A gripping head for steel tube sits well ahead of its spindle, so that it can reach into a second chuck. Design the piece between spindle and head.

Along the axis, from the spindle's flange face:

- At 0: flange 172 across, with a centring spigot of 133.94 x 3 and six M8 screws on a 154 circle that project 17.
- At 230: the head's base, with the same spigot and circle; its six M8 screws project 22.
- An air cylinder, 128 across, reaches 77 back into the part from the head. Four 6 mm hoses coil behind it.
- 20 behind that face: the front sheet of a hood, whose opening of 180 goes round the spindle, must be cleared.
- Load: 1,500 N at 590; torque 320 N m; 125 rpm. It also accelerates with the carriage.
- 60 a year.

The hoses and the cylinder need the middle free, so the part is a thick sleeve. I turn it from 6061-T6 tube: 172 outside, 134 bore, 230 long, anodised. Aluminium keeps the overhanging, accelerating mass low, and the load allows it.

The moment at the spindle is 1,500 x 590 = 885 N m. With a section modulus of 315,000 mm³ that is 2.8 N/mm², and bending of the neck lowers the jaws by about 0.04 mm.

The bore itself centres both neighbours, so both seats come from one diameter. The 19 mm wall leaves room for six M8 threads in each end face on the 154 circle. They are 24 mm deep, three diameters, because aluminium threads need the length. The part begins 20 mm ahead of the hood's sheet and so clears it; the outside follows the spindle's flange.

CAD program (OpenSCAD, mm):

```openscad
// Chuck neck.

$fn = 192;
eps = 0.01;

PITCH = 1.25;
TAP_DRILL = 6.8;
NECK = [172, 134, 230];   // outer diameter, bore, length
NECK_BOLTS = [154, 6, 0]; // diameter, count, first angle
thread = 8;
edge = 0.5;

// Places children on a bolt circle (diameter, count, first angle) at height z.
module ring(circle, z) {
    for (k = [0 : circle[1] - 1])
        rotate([0, 0, circle[2] + 360 * k / circle[1]])
            translate([circle[0] / 2, 0, z])
                children();
}

// A hole up from the origin, opened below its mouth.
module drill(d, depth) {
    translate([0, 0, -eps])
        cylinder(d = d, h = depth + eps);
}

// Blind threads, drilled three pitches deeper.
module tap(d, depth) {
    drill(d, depth);
    drill(TAP_DRILL, depth + 3 * PITCH);
}

// A sleeve about z, with all corners chamfered.
module turned(d, bore, length) {
    r = d / 2;
    b = bore / 2;
    rotate_extrude()
        polygon([
            [b + edge, 0], [r - edge, 0],
            [r, edge], [r, length - edge],
            [r - edge, length], [b + edge, length],
            [b, length - edge], [b, edge]
        ]);
}

module chuck_neck() {
    difference() {
        turned(NECK[0], NECK[1], NECK[2]);
        ring(NECK_BOLTS, 0)
            tap(thread, 3 * thread);
        ring(NECK_BOLTS, NECK[2])
            mirror([0, 0, 1])
                tap(thread, 3 * thread);
    }
}

chuck_neck();
```
